Between a motor controller board and the metal rib that supports it we need a layer that passes heat but no current.

The rib's flat top measures 158 × 16 mm with 3 mm corner radii. Four M3 screws press the board down onto it. They lie on the rib's long centre line, at −74, −43, 16 and 74 mm from its middle.

Four power chips sit on the board's upper side above the rib. Each loses up to 1.7 W through a footprint of about 9 × 10 mm, and vias bring the heat to the underside. The board carries up to 40 V; the rib is bare to the touch of any copper or solder below. The board may stand at most 0.5 mm above the rib. 150 boards a year.

The layer has to be thin for heat, yet tough enough that a solder point does not cut through to the rib. Silicone sheet with glass reinforcement does both, and it yields to small unevenness under the screws.

I take 0.3 mm. At a conductivity of about 1.5 W/m K, one chip's 92 mm² gives 2.2 K/W, so 1.7 W costs about 4 K. The height stays within the 0.5 mm allowed.

The pad covers the whole rib, not only the chips. That insulates every track above the metal and keeps the board level at all four screws. Its outline therefore repeats the rib's, 158 × 16 mm with 3 mm corners. Four 3.4 mm holes pass the screws, which locate the pad only once they are in. Before that the board slides sideways over it, to bring its sockets through the housing's wall, so the pad's holes must show under the board's before the screws go in. It is cut from sheet, so it needs no tool of its own.

CAD program (CadQuery, mm):

```python
"""Thermal pad. Insulates the board's underside from the rib (here the spine), and passes the power chips' heat into it.

The origin is the middle of the control housing, the box round the board: the rib's middle lies at (-24, 10), its length runs along x, and the pad stands on z = 0.
"""

import cadquery as cq

CLEAR = {3: 3.4, 4: 4.5, 5: 5.5, 6: 6.6}
BAR_Y = (-104, 178)
BAR_MIDDLE = sum(BAR_Y) / 2
BAY_X = 138
BOX_WALL = 4
CONTROL_BOX_WIDTH = 80  # the housing round the board
BOARD_W = 43
BOARD_R = 3
BOARD_GAP = 7
BOARD_AT = (BAY_X - CONTROL_BOX_WIDTH / 2 + BOX_WALL + BOARD_GAP + BOARD_W / 2, 13)
SPINE_X = -2.5
SPINE = (158, 16)
PAD_T = 0.3
BOARD_HOLES = [(SPINE_X, y) for y in (-74, -43, 16, 74)]


def in_control_box(x, y):
    """A place on the board, in the control housing's own frame."""
    return (BOARD_AT[1] + y - BAR_MIDDLE, BAY_X - BOARD_AT[0] - x)


SPINE_AT, SPINE_HOLES = in_control_box(SPINE_X, 0), [in_control_box(*hole) for hole in BOARD_HOLES]

result = (
    cq.Workplane("XY")
    .center(*SPINE_AT)
    .rect(*SPINE)
    .extrude(PAD_T)
    .edges("|Z")
    .fillet(BOARD_R)
    .faces(">Z")
    .workplane(origin=(0, 0, 0))
    .pushPoints(SPINE_HOLES)
    .hole(CLEAR[3])
)
```
